On the front of a benchtop chiller, above the grille, this part covers the electrical bay and carries the controller, whose bezel needs an opening 127.2 mm wide, 81.6 high at its ends and 100.6 in the middle, centred 92 above the grille's top edge, and is clamped from behind with 20 N at each side. It mounts on a flat frame, between corner posts 187.6 apart whose fronts, like the grille's, stand 12.7 before the frame. The deck's underside is 196.8 above the grille's top edge; its skirt hangs down to 178.5, with its inner face 16.5 before the frame, and people put their fingertips behind it to lift the machine. No fixing may show, and the yearly need is 1,500.

Fingers, hidden screws and a flush front decide this profile. It is folded from 1.2 mm DC01, laser-cut and powder-coated, and 186.6 wide, which leaves 0.5 mm to each post.

The face is 154.5 mm high and flush with posts and grille. Carried straight up, it would leave only 3.8 mm behind the deck's skirt. So it slopes back at the top and lies against the frame, which leaves 15.3 mm for fingertips.

At the bottom it turns back to the frame and down into a 25 mm apron behind the grille. Two screws pass through the apron at x ±85, 14 mm below the grille's top edge. Two pressed nuts at the top, 184 above that edge, are hidden by the skirt and take screws from inside. They stand 2 mm out into the finger space and leave 13.3 mm there. M4 x 8 screws on 0.5 mm toothed washers would stand 3.1 mm out of the nuts, leaving 10.2 mm and a thread's end against the fingertips. These two screws are therefore M4 x 5, which end level with the nuts.

The opening follows the bezel's barrel shape, with corners of 4.5 mm.

The part in CadQuery (millimetres):

```python
"""Fascia.

The origin is at the middle of the face's lower edge, in the plane of its front, 1.5 above the grille's top edge.
The heights among the constants count from the bench, with the grille's top edge at 338.
"""

import cadquery as cq

T = 1.2  # panels, frames, deck and tank; inside bend radius one thickness
CLEAR = {3: 3.4, 4: 4.8, 5: 5.5}
CLINCH = {3: (4.2, 6.3, 1.5), 4: (5.4, 7.9, 2), 5: (6.4, 8.7, 2), 6: (8.7, 11, 4)}  # clinch nuts: hole, body, height
WIDTH = 230
HEIGHT = 536
SKIRT_PLAY = 0.5  # for the side panels' paint and the folds' tolerance
BODY_X, BODY_Y = WIDTH / 2 - T - SKIRT_PLAY, 220
CEILING = HEIGHT - T
MAGNET_H = 11.5
FRAME_Y = BODY_Y - T - MAGNET_H
POST_W = 19.5
POST_X = BODY_X - POST_W
FASCIA_X, FASCIA_FOOT, FASCIA_CREASE, FASCIA_STEP = POST_X - 0.5, 339.5, 494, 504
FASCIA_APRON = 25
BEZEL_Z = 430
BEZEL_CUT = (63.6, 40.8, 50.3, 4.5)
FASCIA_SCREW_X, FASCIA_SCREW_Z = 85, (324, 522)  # behind skirt and grille
SIDES = (1, -1)


def fold(points, start, end, t=T, bend=1):
    """Folded sheet: the points (y, z) follow one face, and the metal lies to their left. bend: the inside radius, in thicknesses."""
    points = [cq.Vector(*p) for p in points]
    ways = [(b - a).normalized() for a, b in zip(points, points[1:])]
    near, far, inside, outside = [], [], [], []
    for p, a, b in zip(points, ways[:1] + ways, ways + ways[-1:]):
        q = p + cq.Vector(-a.y - b.y, a.x + b.x) * (t / (1 + a.dot(b)))
        near.append((p.x, p.y))
        far.append((q.x, q.y))
        turn = a.cross(b).z
        if abs(turn) > 1e-9:
            inside.append(far[-1] if turn > 0 else near[-1])
            outside.append(near[-1] if turn > 0 else far[-1])

    sheet = (
        cq.Workplane("YZ", origin=(start, 0, 0))
        .polyline(near + far[::-1])
        .close()
        .extrude(end - start)
    )
    middle = (start + end) / 2
    for corners, radius in ((inside, bend * t), (outside, (bend + 1) * t)):
        edges = [
            sheet.edges(cq.selectors.NearestToPointSelector((middle, y, z))).val()
            for y, z in corners
        ]
        sheet = sheet.newObject(edges).fillet(radius)
    return sheet


def barrel(x, corner, middle, radius, z, depth):
    """The bezel's opening: straight sides between two arcs."""
    return (
        cq.Workplane("XZ", origin=(0, 0, z))
        .moveTo(-x, -corner)
        .threePointArc((0, -middle), (x, -corner))
        .lineTo(x, corner)
        .threePointArc((0, middle), (-x, corner))
        .close()
        .extrude(-depth)
        .edges("|Y")
        .fillet(radius)
    )


def holes(z, d):
    """A pair of holes through the sheet, at a height of the cabinet."""
    return (
        cq.Workplane("XZ")
        .pushPoints([(s * FASCIA_SCREW_X, z - FASCIA_FOOT) for s in SIDES])
        .circle(d / 2)
        .extrude(-2 * MAGNET_H)
    )


back = BODY_Y - FRAME_Y - T
fascia = fold(
    [
        (back, CEILING - 4 - FASCIA_FOOT),
        (back, FASCIA_STEP - FASCIA_FOOT),
        (0, FASCIA_CREASE - FASCIA_FOOT),
        (0, 0),
        (back, 0),
        (back, -FASCIA_APRON),
    ],
    -FASCIA_X,
    FASCIA_X,
)
fascia = fascia.cut(barrel(*BEZEL_CUT, z=BEZEL_Z - FASCIA_FOOT, depth=2 * T))
fascia = fascia.cut(holes(FASCIA_SCREW_Z[0], CLEAR[4]))
fascia = fascia.cut(holes(FASCIA_SCREW_Z[1], CLINCH[4][0]))  # these nuts take M4 x 5: a longer screw would meet the fingertips

result = fascia
```
